Background: a manipulator hangs under a drone from two round rails, and must come off for transport while the rails stay. Four of these parts, two on each rail, join its top plate to them.

Requirements, measured from the rail's axis:
- The rail is a thin laminate tube, 12 mm outside and 9 mm inside. It is slid in lengthwise.
- The plate's upper face lies 9 mm below the axis. The plate is 4 mm polycarbonate with two 3.4 mm holes, 12 mm to each side of the axis. Its screws come from below.
- Worst load on one part is about 40 N, up or down, with the payload swung out in a climb.
- It must not creep along the rail under vibration, nor crush it.
- A driver reaches the rail only from its outboard side.
- 40 a year.

Two joints with different lives meet here: a grip on the rail that stays, and a foot that is unscrewed often. I mill both from 6061-T6 as one profile, 9 mm thick along the rail, because aluminium keeps M3 threads through repeated use.

The ring is 18 mm outside with a 12.03 mm bore. It fits so closely that it closes evenly round the tube with hardly any pinch, which protects the 1.5 mm wall. A 2.2 mm slit at the top separates two ears. An M3 screw 12 mm above the axis draws them together: its clearance hole is in the outboard ear, where the driver reaches, and its thread in the thicker inboard one.

The foot is 32 mm wide and 7 mm high, with its underside 9 mm below the axis, flat on the plate. Two M3 threads at 12 mm to each side run through its full height. Fillets of 1.6 mm join ring, foot and ears. At 40 N the part is lightly loaded, and handling sets its sections.

CAD program (build123d, mm):

```python
"""Saddle. Holds the arm's top plate on a rail. The rail's axis is z; y is up and x outboard"""

from math import dist
from build123d import *

CLEAR_M3 = 3.4
RAIL_D = 12
RING_OD = 18
CLAMP_EAR = 16
PINCH_AT = 12
SLIT = 2.2
EAR_LOW, EAR_HIGH = -4, 6
SADDLE_T, SADDLE_W, SADDLE_FOOT, SADDLE_SCREW = 9, 32, 7, 12
PIN_PLAY = 0.03
UP = (Align.CENTER, Align.CENTER, Align.MIN)
DOWN = (Align.CENTER, Align.CENTER, Align.MAX)
CUT = Mode.SUBTRACT


def side(y):
    """The plane of x and z at that y; it faces -y."""
    return Plane.XZ.offset(-y)


def inside_corners(sketch, centre=(0, 0)):
    """The corners that lie on the outside of a rail's ring."""
    return [v for v in sketch.vertices() if abs(dist((v.X, v.Y), centre) - RING_OD / 2) < 0.01]


def saddle_profile():
    with BuildSketch() as profile:
        Circle(RING_OD / 2)
        with Locations((0, -RING_OD / 2)):
            Rectangle(SADDLE_W, SADDLE_FOOT, align=(Align.CENTER, Align.MIN))
        with Locations((-EAR_HIGH, 0)):
            Rectangle(EAR_HIGH - EAR_LOW, CLAMP_EAR, align=Align.MIN)
        fillet([v for v in inside_corners(profile) if abs(v.Y) > 1 and abs(v.X) > 1], 1.6)
        Circle((RAIL_D + PIN_PLAY) / 2, mode=CUT)
        Rectangle(SLIT, CLAMP_EAR, align=(Align.CENTER, Align.MIN), mode=CUT)
    return profile.sketch


with BuildPart() as saddle:
    extrude(saddle_profile(), SADDLE_T / 2, both=True)
    with Locations(Plane((0, PINCH_AT, 0), z_dir=(1, 0, 0))):
        Cylinder(CLEAR_M3 / 2, -EAR_LOW, align=UP, mode=CUT)
        Cylinder(1.5, EAR_HIGH, align=DOWN, mode=CUT)
    with Locations(side(-RING_OD / 2)):
        with GridLocations(2 * SADDLE_SCREW, 1, 2, 1):
            Cylinder(1.5, SADDLE_FOOT, align=DOWN, mode=CUT)

result = saddle.part
```
